- Supports a robot's flywheel shaft close beside the rotor, to keep it from whirling. The rotor weighs 0.4 kg and runs at 4,500 rpm, at most 6,000.
- Datum: the shaft's axis at the rotor's middle.
- Bearing: 14 across, 5 long with a 1 mm flange of 15.6. The flange's face must stand 47 out.
- Base plate: aluminium, 3 thick, top 33 below the axis. It can be drilled anywhere more than 40 out.
- A passing ball and the swinging hood that guides it come close behind: stay within 41 of the axis there.
- The hood's side arms start 78 out.
- Each shot loads the shaft with 100 N at most, shared by two supports.
- Two a year, one for each side of the rotor.

Stiffness counts here more than strength. At 50 N the bearing presses its seat with only 50 / (14 × 4) = 0.9 MPa, so PETG is enough if the upright is short and wide.

The upright is 6 thick, with a 12 mm radius round the bearing, and widens downward into the foot. It starts 48 out, so the bearing's flange rests on its inner face and ends at 47. The seat is 13.95 for a snug fit.

The foot is 40 long, 14 wide and 11 high. Its farthest corner lies 39 from the axis, clear of ball and hood. Two M4 inserts 28 apart go in from below, in holes 9 deep.

I print it with the upright flat on the bed and a 60% fill. Shaft loads then run along the layers and do not pull them apart. It is symmetrical, so the same piece serves both sides.

The part in FreeCAD (millimetres):

```python
"""Pedestal."""

import math
import FreeCAD as App
import Part
from FreeCAD import Vector

PLASTIC_SEAT = 13.95
INSERT_D = 5
INSERT_HOLE = 9
BASE_Z = 291
BASE_T = 3
BASE_TOP = BASE_Z + BASE_T
FLY = (-90, 327)  # y, z of the flywheel's shaft
PEDESTAL_T = 6
PEDESTAL_R = 12
PEDESTAL_FOOT = (14, 40, 11)
PEDESTAL_SCREWS = 28
Y = Vector(0, 1, 0)
Z = Vector(0, 0, 1)


def polar(r, angle, centre=(0, 0)):
    return Vector(centre[0] + r * math.cos(math.radians(angle)), centre[1] + r * math.sin(math.radians(angle)), 0)


def tangent_angle(a, b):
    """Direction from the centres to the right-hand tangent of two circles (x, y, r)."""
    return math.degrees(math.atan2(b[1] - a[1], b[0] - a[0]) - math.acos((a[2] - b[2]) / math.dist(a[:2], b[:2])))


def hull(*circles):
    """The face that a band round these circles (x, y, r), listed anticlockwise, encloses."""
    edges = []
    for before, this, after in zip(circles[-1:] + circles[:-1], circles, circles[1:] + circles[:1]):
        come, go = tangent_angle(before, this), tangent_angle(this, after)
        edges.append(Part.Arc(*(polar(this[2], a, this) for a in (come, come + (go - come) % 360 / 2, go))).toShape())
        edges.append(Part.LineSegment(polar(this[2], go, this), polar(after[2], go, after)).toShape())
    return Part.Face(Part.Wire(edges))


def insert_holes(places):
    return [Part.makeCylinder(INSERT_D / 2, INSERT_HOLE, point, way) for point, way in places]


PEDESTAL_HOLES = [(k * PEDESTAL_SCREWS / 2, PEDESTAL_FOOT[0] / 2) for k in (-1, 1)]  # rearward of the flywheel's axis, and outward of the inner face
PEDESTAL_INSERTS = [(Vector(y, BASE_TOP - FLY[1], x), Y) for y, x in PEDESTAL_HOLES]


def make_pedestal():
    """Carries the flywheel's shaft close beside the rotor. Its origin lies on its inner face, on the axis."""
    width, length, high = PEDESTAL_FOOT
    sole = BASE_TOP - FLY[1]
    web = hull((0, 0, PEDESTAL_R), *[(k * (length / 2 - 3), sole + high - 3, 2) for k in (-1, 1)])
    pedestal = web.extrude(Z * PEDESTAL_T)
    pedestal = pedestal.cut(Part.makeCylinder(PLASTIC_SEAT / 2, PEDESTAL_T, Vector(0, 0, 0), Z))
    foot = Part.makeBox(length, high, width, Vector(-length / 2, sole, 0))
    pedestal = pedestal.fuse(foot).removeSplitter()
    return pedestal.cut(insert_holes(PEDESTAL_INSERTS))


result = make_pedestal()
Part.show(result)
```
